- One of two parallel side members in the rear swing arm of a robot, 56 mm apart on centres.
- Datum: the arm's pivot axis, on which lies a steel sleeve 22 mm across.
- A 4 mm steel plate ties both members together on top, from 64 to 238 mm behind the datum.
- A 4 mm axle plate stands against each member's outer side, from 200 mm back.
- The axle's housing, 54 mm across, is centred 280 mm back and slides 6 mm each way.
- Worst load: 555 N on one wheel, 245 mm off the centre line. It twists the arm, and so pushes one member up and the other down with 2.4 kN.
- Two a year.

Plates meet this member on top and on its outer side, so I want flat faces: square tube, 20 x 20 x 2 mm, in S235. Round tube would need each plate shaped to it.

The twist is the hard case. Between the sleeve and the top plate, about 53 mm of tube stands free and bends like the leg of a portal: 2.4 kN × 53 / 2 = 64 N m. On about 725 mm³ that is 88 MPa, well under yield.

The tube ends 240 mm behind the pivot. With the housing slid fully forward, its edge is at 280 − 27 − 6 = 247 mm, so 7 mm remain. The front end is notched to 22.25 mm for the sleeve, and its tips reach almost round to the sleeve's middle, which gives a long weld. A saw and a hole cutter make it.

The model, in OpenSCAD:

```openscad
// Swing tube.

$fn = 96;

TUBE_WALL = 2;
NOTCH_LAND = 5;
SLEEVE_D = 22;
SWING_TUBE = 20;
SWING_L = 240;
eps = 0.01;

module rounded_square(size, r) {
    offset(r = r)
        square(size - 2 * r, center = true);
}

difference() {
    translate([NOTCH_LAND, 0, 0])
        rotate([90, 0, 90])
            linear_extrude(height = SWING_L - NOTCH_LAND)
                difference() {
                    rounded_square(SWING_TUBE, 3);
                    rounded_square(SWING_TUBE - 2 * TUBE_WALL, 3 - TUBE_WALL);
                }
    rotate([90, 0, 0])
        cylinder(d = SLEEVE_D + 0.25, h = SWING_TUBE + 2 * eps, center = true);
}
```
